A 193 kg rotary table hangs from a hoist and is lowered onto a milling machine. Two of these parts line it up with one of the mill's T-slots before its bolts are tightened.

- Mill: T-slot 16 mm wide.
- Table's underside: two seats in line, 524 mm apart. Each is 16 mm wide and 5 mm deep, and straight for 32 mm between round ends. Its floor may be tapped up to 14 mm deep.
- Once bolted down, the table may lie skew to the slot by at most 0.1 mm per metre.
- The bolts carry the cutting load. If they slip, the platter's 136 N m puts 136 / 0.524 = 260 N sideways on each part.
- The parts touch the mill first and get knocked.
- Flood coolant and chips.
- 400 a year.

The key has to fit two 16 mm slots closely and survive knocks. It is milled from C45 flat bar, hardened, and ground on its flanks to 15.98 mm, then blackened.

With seat and T-slot at exactly 16 mm, that leaves 0.02 mm of play in each. At worst one end of the table shifts 0.02 mm one way and the other end 0.02 mm the other way: 0.04 mm over 524 mm, or 0.08 mm per metre.

A real slot is wider. Cut to H8 it may measure 16.027 mm, and the table could then shift 0.067 mm over 524 mm, or 0.13 mm per metre, which is too much. So the table must be pushed sideways until both keys bear on the same side of the mill's slot, and held there while its bolts are tightened. That takes out the play in the slot. The 0.02 mm in the seats leaves 0.04 mm per metre.

It is 30 mm long, to lie in the seat's 32 mm straight part, and 10 mm high: 5 mm in the seat and 5 mm in the mill's slot. A slipping table would press the flank with 260 N / (30 × 4.5 mm), about 2 MPa, so strength doesn't set the size.

A 0.5 mm chamfer round the lower face helps it find the slot. One M6 screw holds it from below. Its 6 mm head lies in a 6.5 mm deep counterbore, so it can't touch the mill.

The part in CadQuery (millimetres):

```python
"""Locating key, drawn upside down: z = 0 lies on the floor of its seat, and +Z points down into the mill's slot."""

import cadquery as cq

EDGE = 0.5  # broken edges
CLEAR = {3: 3.4, 4: 4.5, 5: 5.5, 6: 6.6, 8: 9, 10: 11, 12: 13, 20: 20.3, 32: 32.3}  # screws and glands
SINK = {4: (8, 4.5), 5: (9.5, 5.5), 6: (11, 6.5), 8: (13.5, 8.5), 10: (18, 11)}  # counterbores: across, deep
TENON_W = 16
TENON_L = 30
TENON_H = 10
TENON_FIT = TENON_W - 0.02

key = (
    cq.Workplane("XY")
    .box(TENON_L, TENON_FIT, TENON_H, centered=(True, True, False))
    .faces(">Z")
    .edges()
    .chamfer(EDGE)  # finds the T-slot
    .faces(">Z")
    .workplane(origin=(0, 0, TENON_H))
    .cboreHole(CLEAR[6], SINK[6][0], SINK[6][1])
)

result = key
```
